Make me the small gear for a toy drone's motor. It goes on a plain steel shaft, 0.8 mm across, that stands 5 mm out of the motor's face, and drives a crown wheel at 90° with a ratio of 2.625.

The wheel has 21 acetal teeth of module 0.3, on an axis 7.3 mm ahead of the motor's face. They run from 3.1 to 4.0 mm from that axis. Their tips stand 1.0 to 1.15 mm from the motor shaft's centre line, and their floors 1.67 mm. The wheel's hub has a radius of 1.6 mm and mustn't be touched.

At full throttle it turns at 42,000 rpm and passes 1.0 mN m. A blocked rotor puts 4 mN m on it for up to 0.2 s. There's no grease. Fitting is by hand press, and we use 400,000 a year.

The ratio and the wheel give 21 / 2.625 = 8 teeth. At that size and number it is moulded, in PA6, which runs dry against acetal and grips the shaft without a key.

The teeth are 20° involutes with a profile shift of 0.2, which thickens their roots but leaves the tips nearly pointed, about 0.07 mm wide. The outside is 3.12 mm, so the tips clear the wheel's floors by 0.11 mm. The root is 1.7 mm across.

The bore is 0.77 mm at most for the 0.8 mm shaft, with a small lead-in. The gear is 3.5 mm long for grip, though only 0.9 mm meshes. Pressed on flush with the shaft's end, it stays 0.7 mm clear of the hub.

At 1.0 mN m the force at a tooth's tip is 0.64 N. On the meshing length alone that bends the 0.37 mm root to about 23 MPa. A stall makes it four times as much, more than nylon bears unless the rest of the tooth helps, so this has to be tested.

The part in CadQuery (millimetres):

```python
"""Pinion. z = 0 is the end with the lead-in, 1.5 mm ahead of the motor's face; +z runs along the shaft, away from the motor."""

import math
import cadquery as cq

LEAD_IN = 0.15
MODULE = 0.3
PINION_Z = 8
SHIFT = 0.2
THINNING = 0.03
PINION_D, PINION_ROOT_D, PINION_L, PINION_BORE = MODULE * (PINION_Z + 2 + 2 * SHIFT), 1.7, 3.5, 0.77  # it is pressed on flush with the shaft's end


def sin(degrees):
    return math.sin(math.radians(degrees))


def cos(degrees):
    return math.cos(math.radians(degrees))


def tan(degrees):
    return math.tan(math.radians(degrees))


def make_pinion():
    pitch, base = MODULE * PINION_Z / 2, MODULE * PINION_Z / 2 * cos(20)
    involute = lambda r: math.tan(a := math.acos(min(base / r, 1))) - a
    half = lambda r: math.degrees((MODULE * (math.pi / 2 + 2 * SHIFT * tan(20)) - THINNING) / 2 / pitch + involute(pitch) - involute(r))
    point = lambda r, way: (r * cos(half(r)), way * r * sin(half(r)))
    radii = (base, pitch + 0.1, PINION_D / 2)
    tooth = (
        cq.Workplane("XY")
        .lineTo(*point(radii[0], 1))
        .threePointArc(point(radii[1], 1), point(radii[2], 1))
        .threePointArc((radii[2], 0), point(radii[2], -1))
        .threePointArc(point(radii[1], -1), point(radii[0], -1))
        .close()
        .extrude(PINION_L)
    )
    pinion = cq.Workplane("XY").circle(PINION_ROOT_D / 2).extrude(PINION_L)
    for i in range(PINION_Z):
        pinion = pinion.union(tooth.rotate((0, 0, 0), (0, 0, 1), i * 360 / PINION_Z))
    return pinion.faces("<Z").workplane(origin=(0, 0, 0)).cskHole(PINION_BORE, PINION_BORE + 2 * LEAD_IN, 90)


result = make_pinion()
```
